- One of two side plates, 13 mm apart, that hang a pump's lever from its handle tube. 8,000 a year.
- Datum: the plunger's 8 mm pin. An 8 mm link pin lies 18 mm behind it, on a level line.
- Above: a tube, 28 mm across and 56 mm long, from 21 mm ahead of the datum to 35 mm behind, its axis 23.5 mm above the pins. The plates are welded to it.
- The plunger, 11 mm thick, stands between the plates. The link's legs pass outside them, 20 mm apart.
- Worst load on the pair: the plunger pushes up with 7.0 kN, and the link pulls down with 6.6 kN.
- The upstroke must end when the line between the pins stands at 140° to the link. For this the link has an edge square to its length, 9 mm below its pin.

Between the plunger and the link's legs there is room for 3 mm of sheet, which leaves 0.5 mm a side to the link. S355 carries it: half of 7.0 kN on 8 x 3 mm is 146 MPa under the plunger pin.

The link pulls its pin toward the lower edge, so I keep that edge 9 mm from the pin line. The 5 mm of metal below the hole shears at 3.3 kN / 30 mm² = 110 MPa.

The rear of the plate is the upstroke's stop. Its edge slopes at 50° to the pin line and is tangent to a 9 mm radius round the link pin. At 140° it therefore lies flat on the link's edge, and no separate stop is needed.

The top edge is 11.1 mm above the pins, where a plate at this spacing meets the tube. The outline is laser cut. Both holes are drilled and reamed through the welded pair, so the pins run in line.

CAD program (FreeCAD, mm):

```python
"""Socket cheek. Its sloping tail lands on the link at the top of the stroke."""

from math import radians, sqrt, tan
import FreeCAD as App
import Part
from FreeCAD import Vector

PIVOT_D = 8
SOCKET_FRONT = 21
SOCKET_REAR = 35
SOCKET_RISE = 23.5
SOCKET_D = 28
SHEET_T = 3
ARM = 18
EYE_R = 9
TAIL = 40
CHEEK_GAP = 13
CHEEK_TOP = SOCKET_RISE - sqrt(SOCKET_D**2 - CHEEK_GAP**2) / 2

heel = ARM + EYE_R * tan(radians(45 - TAIL / 2))

outline = Part.makePolygon([
    Vector(-SOCKET_FRONT, -EYE_R, 0),
    Vector(heel, -EYE_R, 0),
    Vector(SOCKET_REAR, (SOCKET_REAR - heel) / tan(radians(TAIL)) - EYE_R, 0),
    Vector(SOCKET_REAR, CHEEK_TOP, 0),
    Vector(-SOCKET_FRONT, CHEEK_TOP, 0),
    Vector(-SOCKET_FRONT, -EYE_R, 0),
])
cheek = Part.Face(outline).extrude(Vector(0, 0, SHEET_T))

lower_corners = [
    e for e in cheek.Edges
    if abs(e.Vertexes[0].Z - e.Vertexes[-1].Z) > SHEET_T / 2
    and abs(e.Vertexes[0].Y + EYE_R) < 1e-4
]
cheek = cheek.makeFillet(EYE_R, lower_corners)

holes = [
    Part.makeCylinder(PIVOT_D / 2, SHEET_T + 2, Vector(x, 0, -1))
    for x in (0, ARM)
]
result = cheek.cut(holes)
Part.show(result)
```
